A clock's hour hand must turn with its wheel, yet an owner must be able to push it round by finger when it disagrees with the minute hand. This piece joins hand and wheel. Distances run forward from the wheel's boss.

- The wheel's pipe is 5.55 mm across and 5.2 mm long, with a tapered end.
- The hand is 0.6 mm thick, weighs about 0.5 g, and has a 7 mm hole. Its rear face stands at 4.0 mm, and it is fixed for good.
- The minute hand passes at 5.4 mm.
- The grip must carry the hand's weight in any position, last for many settings, and need no tool or loose part.

The clock lives indoors. Quantity: 50 a year.

A hand that weighs 0.5 g needs very little grip, but the grip must be repeatable. A plain press on the pipe would depend on hundredths of a millimetre, so the rear end is slit into four fingers that give.

The fingers are 3 mm long. Only their last millimetre is bored to 5.5 mm and squeezes the 5.55 mm pipe. The rest is bored to 5.65 mm and stays free, so its walls of under 0.4 mm can bend. Two crossing cuts, 1.6 mm wide, make all four.

In front, an 8.5 mm flange sets the hand at 4.0 mm. The hand presses on a 7.02 mm seat, and a 0.3 mm lip is riveted over it. The program draws this lip already spread to 7.8 mm, too wide for the hand's hole: it is turned as a plain 7.02 mm rim, 0.5 mm proud of the hand, and spread once the hand is on. The lip ends at 4.9 mm, 0.5 mm behind the minute hand.

Brass C260 suits both ends: it springs in the fingers and spreads in the rivet without cracking. The piece is turned, then slit on the mill.

The part in FreeCAD (millimetres):

```python
"""Hour collet, drawn with its front lip already riveted over the hand.

Z runs forward from the inner face of the clock's back plate; the wheel's boss is at Z = 57.
"""

import FreeCAD as App
import Part
from FreeCAD import Vector

LIGHT = 0.02


def steps(start, *runs):
    """The profile of a stepped shaft, from (diameter, the level where it ends); a third number is the length of a cone that leads to it."""
    levels = [start] + [run[1] for run in runs]
    return [(d, z) for (d, end, *cone), begin in zip(runs, levels) for z in (begin + sum(cone), end)]


T, GAP = 5, 45
FACE = GAP + T
RIVET = 0.3
BOSS_AT, HOUR_HAND_AT, MINUTE_HAND_AT = (FACE + level for level in (7, 11, 12.4))
HAND_T = 0.6
HOUR_SEAT = 7
HOUR_GRIP, HOUR_FINGERS, HOUR_LIP = 5.5, 3, 1  # four fingers of the hour collet grip the pipe with their lips
HOUR_COLLET = steps(BOSS_AT, (6.4, BOSS_AT + HOUR_FINGERS), (8.5, HOUR_HAND_AT), (HOUR_SEAT + LIGHT, HOUR_HAND_AT + HAND_T),
                    (HOUR_SEAT + 0.8, HOUR_HAND_AT + HAND_T + RIVET))
HOUR_BORE = steps(BOSS_AT, (HOUR_GRIP, BOSS_AT + HOUR_LIP), (HOUR_GRIP + 0.15, MINUTE_HAND_AT, 0.3))
SLIT = 1.6


def turned(profile):
    points = [(0, profile[0][1]), *((d / 2, z) for d, z in profile), (0, profile[-1][1])]
    wire = Part.makePolygon([Vector(x, 0, z) for x, z in points + points[:1]])
    return Part.Face(wire).revolve(Vector(0, 0, 0), Vector(0, 0, 1), 360)


slit = Part.makeBox(10, SLIT, HOUR_FINGERS, Vector(-5, -SLIT / 2, BOSS_AT))

result = (
    turned(HOUR_COLLET)
    .cut(turned(HOUR_BORE))
    .cut(slit)
    .cut(slit.rotated(Vector(0, 0, 0), Vector(0, 0, 1), 90))
    .removeSplitter()
)
Part.show(result)
```
